In the last stage of a robot joint's gearbox, three planets pass the torque from a sun to the output. Design the planet; 6,000 are needed a year.

- Sun: 20 teeth. Fixed ring: 100 teeth. Both have module 0.4 and a 20° pressure angle. The planet's axis is 12 mm from theirs.
- It turns on a drawn-cup needle bearing, 8 mm outside and 8 mm long, whose cup needs a press fit.
- Bronze washers of 10 mm diameter stand on both sides, 8.1 mm apart.
- At the peak of 24 N m each mesh carries 333 N. Each tooth is loaded on one flank by the sun and on the other by the ring.
- Backlash 0.02 mm a mesh, half of it from this gear.
- Speed on its pin 100 rpm, in grease. It slides into mesh along the axis.
- The teeth can't be ground after hardening.

Between a sun of 8 mm pitch diameter and a ring of 40 mm there is room for a 16 mm gear, hence 40 teeth. The face is 8 mm wide, which leaves 0.1 mm of end play between the washers and covers the needle cup's full length.

Per tooth that is 333 / (8 × 0.4) = 104 MPa before the factor for tooth shape, and it reverses on every turn. That calls for a hard surface over a tough core: 16MnCr5, turned, hobbed and case-hardened. The case is only 0.08 mm deep, so that a module 0.4 tooth isn't hard right through.

The teeth stay as hobbed, 0.01 mm thin for backlash. Only the bore and end faces are ground after hardening. The bore is 7.98 mm, 0.02 mm tight on the cup, with 3.5 mm of steel between it and the tooth roots. Chamfers of 0.3 mm lead teeth and cup in from either side, so the planet can't be fitted the wrong way round.

The part in FreeCAD (millimetres):

```python
"""Output planet."""

import math
import FreeCAD as App
import Part
from FreeCAD import Vector

LEAD = 0.3
TIGHT = 0.02
MODULE, PRESSURE_ANGLE = 0.4, 20
PLANET_TEETH = 40
THINNING = 0.01
TOOTH_LEAD = 0.3
OUTPUT_PLANET_W = 8
CUP_SEAT_D = 8 - TIGHT


def polar(radius, angle):
    return Vector(radius * math.cos(math.radians(angle)), radius * math.sin(math.radians(angle)), 0)


def tip_d(teeth):
    return MODULE * (teeth + 2)


def flank(teeth, thinning=THINNING):
    """The root radius and three (radius, half angle) points on an involute flank, from root to tip."""
    pitch = MODULE * teeth / 2
    base = pitch * math.cos(math.radians(PRESSURE_ANGLE))
    low, high = pitch - 1.25 * MODULE, pitch + MODULE
    involute = lambda r: math.tan(math.acos(base / r)) - math.acos(base / r)
    half = (math.pi * MODULE / 2 - thinning) / (2 * pitch) + involute(pitch)
    return low, [(r, math.degrees(half - involute(r))) for r in (max(low, base), pitch, high)]


def gear_outline(teeth, thinning=THINNING):
    """A spur gear's section, with a tooth on +x."""
    root, points = flank(teeth, thinning)
    (foot, foot_half), _, (tip, tip_half) = points
    step, edges = 360 / teeth, []
    for a in (k * step for k in range(teeth)):
        rising = [polar(r, a - half) for r, half in points]
        falling = [polar(r, a + half) for r, half in reversed(points)]
        if foot > root:
            edges.append(Part.LineSegment(polar(root, a - foot_half), rising[0]).toShape())
        edges.append(Part.Arc(*rising).toShape())
        edges.append(Part.Arc(rising[-1], polar(tip, a), falling[0]).toShape())
        edges.append(Part.Arc(*falling).toShape())
        if foot > root:
            edges.append(Part.LineSegment(falling[-1], polar(root, a + foot_half)).toShape())
        edges.append(Part.Arc(polar(root, a + foot_half), polar(root, a + step / 2), polar(root, a + step - foot_half)).toShape())
    return Part.Face(Part.Wire(edges))


width = OUTPUT_PLANET_W
bore = CUP_SEAT_D
thinning = THINNING

tip = tip_d(PLANET_TEETH)

# The blank's end cones run on past the tips and meet at mid-width
lead = LEAD / math.sqrt(1) 
end_r = tip / 2 - TOOTH_LEAD
section = Part.makePolygon([
    Vector(bore / 2 + lead, 0, 0),
    Vector(end_r, 0, 0),
    Vector(end_r + width / 2, 0, width / 2),
    Vector(end_r, 0, width),
    Vector(bore / 2 + lead, 0, width),
    Vector(bore / 2, 0, width - lead),
    Vector(bore / 2, 0, lead),
    Vector(bore / 2 + lead, 0, 0),
])
# Start the turn in a tooth gap, to keep the seam off the teeth
section.rotate(Vector(0, 0, 0), Vector(0, 0, 1), 180 / PLANET_TEETH)
blank = Part.Face(section).revolve(Vector(0, 0, 0), Vector(0, 0, 1), 360)

teeth = gear_outline(PLANET_TEETH, thinning).extrude(Vector(0, 0, width + 2))
teeth.translate(Vector(0, 0, -1))

result = blank.common(teeth)
Part.show(result)
```
